Sliding tray for a drone's two battery packs, loaded on the bench and pushed in from the rear. Datum: middle of the packs, y to the rear.

- Packs: 74 × 180 mm, 1.93 kg each, centred at x = ±41.5. Lengths from 176 to 186 mm must fit.
- Each pack is held between end stops at y = ±96, fixed from below by 2.9 mm tapping screws 17 mm to either side of the pack's middle. The rear stops must shift ±5 mm.
- Two straps round each pack and the tray, 20 mm wide, at y = ±58.
- Grooves 3.4 mm high and 182.8 mm apart at their backs hold 7 mm of each edge. They are closed at y = −104.4.
- A sprung 4 mm pin enters each edge by 3.6 mm at y = 70.
- It is pulled out by hand. Landings reach 2 g.
- Light; 40 a year, no tooling.

The grooves ask for a flat sheet, 3 mm thick and 182 mm wide. Phenolic laminate does it at about half the weight of aluminium, and a router cuts every feature in one set-up.

In a 2 g landing each pack presses with 38 N, about 46 mm in from the groove: 1,750 N mm. Even beside the 50 × 70 mm lightening windows, in line with the stops' screws, some 125 mm of sheet carries it at about 9 MPa.

The front stops get round holes, the rear ones slots with 10 mm of travel for the different packs. Strap slots are 25 mm long: 4 mm wide outside each pack, clear of the grooves, and one 10 mm wide between the packs for both straps. A notch 4.4 mm wide in each edge takes the sprung pin. At the rear a tongue reaches y = 127, with a 40 × 13 mm slot for the fingers.

CAD program (build123d, mm):

```python
"""Pack tray. Loaded and strapped on the bench; a plunger drops into the notch in each edge."""

from build123d import *

PLATE = 3  # thickness of the sheet
CLEAR = {2: 2.4, 3: 3.4, 4: 4.5}  # clearance holes
PACK = (74, 180, 65)
PACK_GAP = 9
PACK_X = (PACK[0] + PACK_GAP) / 2
TRAY_HALF, TRAY_FRONT, TRAY_PLAY = 91, -104, 0.4  # the tray slides out to the rear with both packs on it
PACK_TRAY, TRAY_GRIP = [(TRAY_HALF, TRAY_FRONT), (TRAY_HALF, 108), (36, 108), (26, 127)], (114, 40, 13)  # finger slot: y, width, length
TIE_Y = (-20, 70)
PLUNGER_PIN = (4, 4)
PACK_STOP_Y = 96
PACK_STOP_SCREW = 17
PACK_ADJUST = 5
STRAP_Y = 58
STRAP_W = 20
STRAP_T = 1.2


def four(x, y):
    return [(x, y), (-x, y), (-x, -y), (x, -y)]


def outline(points, radius=0):
    area = sum(a[0] * b[1] - a[1] * b[0] for a, b in zip(points, [*points[1:], points[0]]))
    with BuildSketch() as sketch:
        Polygon(*(points if area > 0 else points[::-1]), align=None)
        if radius:
            fillet(sketch.vertices(), radius)
    return sketch.sketch


def holes(points, d):
    with Locations(*points):
        Circle(d / 2, mode=Mode.SUBTRACT)


def windows(points, width, length, radius=6):
    with Locations(*points):
        RectangleRounded(width, length, radius, mode=Mode.SUBTRACT)


def left_and_right(x, y):
    return [(x, y), (-x, y)]


PACK_STOP_SCREWS = [p for s in (1, -1) for p in four(PACK_X + s * PACK_STOP_SCREW, PACK_STOP_Y)]


def strap_slots():
    """Beside and between the packs, from the packs' middle: x, y, width."""
    outer = PACK_X + (PACK[0] + STRAP_T) / 2
    return [(x, s * STRAP_Y, w) for s in (1, -1) for x, w in ((-outer, 4), (0, PACK_GAP + 1), (outer, 4))]


with BuildPart() as part:
    with BuildSketch():
        add(outline([*PACK_TRAY, *[(-x, y) for x, y in reversed(PACK_TRAY)]], 4))
        holes([p for p in PACK_STOP_SCREWS if p[1] < 0], CLEAR[3])
        with Locations(*[p for p in PACK_STOP_SCREWS if p[1] > 0]):
            SlotCenterToCenter(2 * PACK_ADJUST, CLEAR[3], rotation=90, mode=Mode.SUBTRACT)
        with Locations(*left_and_right(TRAY_HALF, TIE_Y[1])):
            SlotCenterToCenter(2 * PLUNGER_PIN[1], PLUNGER_PIN[0] + TRAY_PLAY, mode=Mode.SUBTRACT)
        for x, y, w in strap_slots():
            windows([(x, y)], w, STRAP_W + 5, 1.9)
        windows(left_and_right(PACK_X, 0), 50, 70)
        windows([(0, TRAY_GRIP[0])], *TRAY_GRIP[1:])
    extrude(amount=PLATE)

result = part.part
```
